Design the thumb piece for the release of a plug-in power supply. It goes on the end of a flat steel spring strip, 1 mm thick and 12 mm wide, which enters it by 13.7 mm. The datum is the middle of the strip where it enters; the strip leaves a bend of 1.5 mm inside radius there.

The strip has a sprung lance, 3 mm wide and 3.5 mm long, raised 0.6 mm toward the mains inlet. Its free end is 4.45 mm in from the datum and faces the entry.

The thumb pushes sideways toward the inlet with 17 N, at most 22 N. A fitted mains plug is 16 to 19 mm thick, and its side is 2.8 to 1.3 mm from the strip's middle; with any such plug the piece must move less than 2 mm. It should be easy to find by touch and colour, and be pushed on without tools or glue. 200,000 a year.

The piece is moulded in dark red PC-ABS V0, 4 mm thick, 20.2 mm long and 18 mm high. Half its thickness is 2 mm, which at the strip's present place would stand 0.7 mm in the way of the thickest plug. Thinned to clear this plug by 0.3 mm, the piece would keep a wall of only 0.35 mm beside the slot's mouth. The strip's designer is therefore asked to set the strip's end 1 mm further from the inlet, and the piece, drawn about the strip, goes with it; that leaves 0.3 mm to this plug and 1.8 mm to the thinnest, so that either blocks the push.

A side core forms the slot, 14 mm deep and 12.3 mm high. It narrows from 1.3 to 1.1 mm, and its mouth flares to take the strip's bend. On the inlet side two 1 mm slits free a springy tongue with a 4.3 × 3.6 mm window. The tongue rides over the lance, at about 1% strain, and the lance then catches in the window.

The thumb's face has 64 small raised pips for grip. A curved flare at the case end, 2.6 mm proud, stops the thumb from sliding inward. Outer edges are rounded 1.2 mm.

The part in CadQuery (millimetres):

```python
"""Thumb pad. Its origin is the middle of the slot's mouth."""

import cadquery as cq

LATCH_T = 1
LATCH_R = 1.5
JOG_Y = -7.7
TONGUE_H = 12
PAD_SIZE, PAD_Y = (4, 20.2, 18), JOG_Y - 0.1
SLOT_L = 14
SLIT = 1
LANCE_Y = -14
LANCE_SIZE = (3, 3.5)


def plate(height, *corners):
    """A flat shape from corners (x, y), centred on z = 0."""
    return cq.Workplane("XY").polyline(corners).close().extrude(height / 2, both=True)


def pad_slot():
    half, high = LATCH_T / 2 + 0.05, TONGUE_H / 2 + 0.15
    return plate(2 * high, (-half - 0.1, 0), (-half, -SLOT_L), (half, -SLOT_L), (half + 0.1, -LATCH_R), (half + LATCH_R, 0))


thick, length, high = PAD_SIZE
body = (
    cq.Workplane("XY", origin=(0, -length / 2, 0))
    .box(thick, length, high)
    .edges("<Y or |Y")
    .fillet(1.2)
)

# the thumb's stop
flare = (
    cq.Workplane("XZ")
    .center(-9.2, 0)
    .circle(13.8)
    .extrude(3.4)
    .intersect(plate(high - 1, (1, 0), (1, -3.4), (thick / 2, -3.4), (4.7, -0.8), (4.7, 0)))
)

cone = cq.Solid.makeCone(0.6, 0.35, 0.4)
grip = (
    cq.Workplane("YZ", origin=(thick / 2, -10.6, 0))
    .rarray(1.7, 1.8, 8, 8)
    .eachpoint(lambda loc: cone.moved(loc), True)
)

# two slits free a springy tongue with the lance's window
window = (
    cq.Workplane("YZ")
    .center(LANCE_Y - PAD_Y, 0)
    .rect(LANCE_SIZE[1] + 0.8, LANCE_SIZE[0] + 0.6)
    .extrude(-thick)
)
slit_z = (LANCE_SIZE[0] + 5) / 2
slits = (
    cq.Workplane("YZ")
    .pushPoints([(-SLOT_L / 2, -slit_z), (-SLOT_L / 2, slit_z)])
    .rect(SLOT_L, SLIT)
    .extrude(-thick)
)

result = body.union(flare).union(grip).cut(pad_slot()).cut(window).cut(slits)
```
